This panel closes the back of a soldering robot's base and holds its connections. The base is 440 mm wide and 68 mm high. Datum: middle of the lower edge, x to the right seen from the front, z up.

Neighbours:
- frame ends with M4 threads at x = ±216, z = 13 and 51;
- fan, 47 mm bore, M4 threads on a 40 mm square about (130, 34);
- mains inlet, body 27 x 31 at (-100, 34), screws 36 apart;
- M12 cable gland at (-160, 34) and M12 socket at (168, 51);
- M4 earth stud at (-60, 44).

It also carries one end of a long cover. The cover's 89 mm wide end block stands at z = 68, held by two M4 screws at x = ±30, 8.5 mm forward of the frame's rear face. Someone leaning on the cover puts 50 N there. Fingers must stay out of the fan. Indoors, flux fumes, 300 a year.

Most of this piece is openings in a flat plate, so I cut it by laser from 1.5 mm DC01 and powder-coat it. A spot 12 mm across is masked on the inner face round the earth stud, so that the earth connection meets bare steel. One bend adds the support for the cover.

That support is a tab 89 mm wide, folded forward from the top edge with its upper face at z = 68. Reliefs 2 mm wide at each side let it bend without tearing the plate. At the bend, 50 N x 9.25 mm gives about 14 MPa, so it needs no gusset. The sheet is too thin to tap, so the tab has 5.4 mm holes for self-clinching M4 nuts.

The fan blows through seven upright slots, 3.5 mm wide with 2.5 mm bars between them. Their lengths, 29 to 46 mm, follow the fan's round bore, and their narrow width keeps fingers out. The inlet opening is 27.6 x 31.6 mm, 0.3 mm clear of the body on each side. The frame screws sit 4 mm from the panel's ends, which leaves only 1.75 mm of metal outside their holes.

The model, in CadQuery:

```python
"""Rear panel. Drawn where it stands in the robot: the brief's datum, on the panel's inner face, is at (0, 508, 18)."""

import cadquery as cq

CLEARANCE = {2.5: 2.9, 3: 3.4, 4: 4.5, 5: 5.5, 6: 6.6, 8: 9}
CLINCH = {3: (4.2, 6.3, 1.5), 4: (5.4, 7.9, 2)}  # self-clinching nuts: shank, body, height
HALF = 220
BASE_DEEP = 508
FOOT_HIGH = 18
DECK_Z = 86
SHEET = 1.5
SIDE_WALL = 8
TAB_HALF = 44.5
TAB_LONG = 18
FAN_X, FAN_BOLTS, INLET_X, INLET_BOLTS, GLAND_X, REAR_ROW = 130, 40, -100, 18, -160, 52
CLEANER_AT = (168, 69)  # socket for a tip cleaner's valve or brush
COVER_Y = (1, 507)


def about(half, middle=0):
    return middle - half, middle + half


def square(wide, long=None, at=(0, 0)):
    return [(at[0] + i * wide / 2, at[1] + j * (long or wide) / 2) for i in (-1, 1) for j in (-1, 1)]


def row(pitch, count, middle=0):
    return [middle + pitch * (k - (count - 1) / 2) for k in range(count)]


REAR_SCREWS = square(2 * HALF - SIDE_WALL, 38, (0, 50))
FAN_SCREWS = square(FAN_BOLTS, at=(FAN_X, REAR_ROW))
INLET_SCREWS = [(x, REAR_ROW) for x in about(INLET_BOLTS, INLET_X)]
COVER_BLOCK_SCREWS = [(x, COVER_Y[1] - 7.5) for x in about(30)]
REAR_EARTH = (-60, 62)

inlet = cq.Sketch().rect(2 * 13.8, 2 * 15.8).vertices().fillet(1)

# drawn in (x, z) on the inner face; negative depths run to the back
part = (
    cq.Workplane("XZ", origin=(0, BASE_DEEP, 0))
    .pushPoints([(0, (FOOT_HIGH + DECK_Z) / 2)])
    .rect(2 * HALF, DECK_Z - FOOT_HIGH)
    .extrude(-SHEET)
    .edges("|Y")
    .fillet(2)
    .pushPoints(REAR_SCREWS + FAN_SCREWS)
    .circle(CLEARANCE[4] / 2)
    .cutBlind(-SHEET)
    .pushPoints([(0, DECK_Z - 2)])
    .rect(2 * (TAB_HALF + 2), 4)
    .cutBlind(-SHEET)  # bend reliefs
    .pushPoints(INLET_SCREWS)
    .circle(CLEARANCE[3] / 2)
    .cutBlind(-SHEET)
    .pushPoints([REAR_EARTH])
    .circle(4 / 2)
    .cutBlind(-SHEET)
    .pushPoints([(INLET_X, REAR_ROW)])
    .placeSketch(inlet)
    .cutBlind(-SHEET)  # IEC 60320 C14, fused
    .pushPoints([(GLAND_X, REAR_ROW), CLEANER_AT])
    .circle(12.3 / 2)
    .cutBlind(-SHEET)  # M12 gland, GX12 socket
)
for x in row(6, 7):
    part = (
        part.pushPoints([(FAN_X + x, REAR_ROW)])
        .slot2D(round(2 * (23**2 - x**2) ** 0.5), 3.5, 90)
        .cutBlind(-SHEET)
    )

# carries the Y cover
outer = BASE_DEEP + SHEET
bend = outer - 2 * SHEET
tab = (
    cq.Workplane("YZ")
    .moveTo(outer, DECK_Z - 8)
    .lineTo(outer, DECK_Z - 2 * SHEET)
    .tangentArcPoint((bend, DECK_Z), relative=False)
    .lineTo(BASE_DEEP - TAB_LONG, DECK_Z)
    .lineTo(BASE_DEEP - TAB_LONG, DECK_Z - SHEET)
    .lineTo(bend, DECK_Z - SHEET)
    .tangentArcPoint((BASE_DEEP, DECK_Z - 2 * SHEET), relative=False)
    .lineTo(BASE_DEEP, DECK_Z - 8)
    .close()
    .extrude(TAB_HALF, both=True)
)

# Holes for self-clinching nuts.
clinched = (
    cq.Workplane("XY", origin=(0, 0, DECK_Z))
    .pushPoints(COVER_BLOCK_SCREWS)
    .circle(CLINCH[4][0] / 2)
    .extrude(-SHEET)
)

result = part.union(tab).cut(clinched)
```
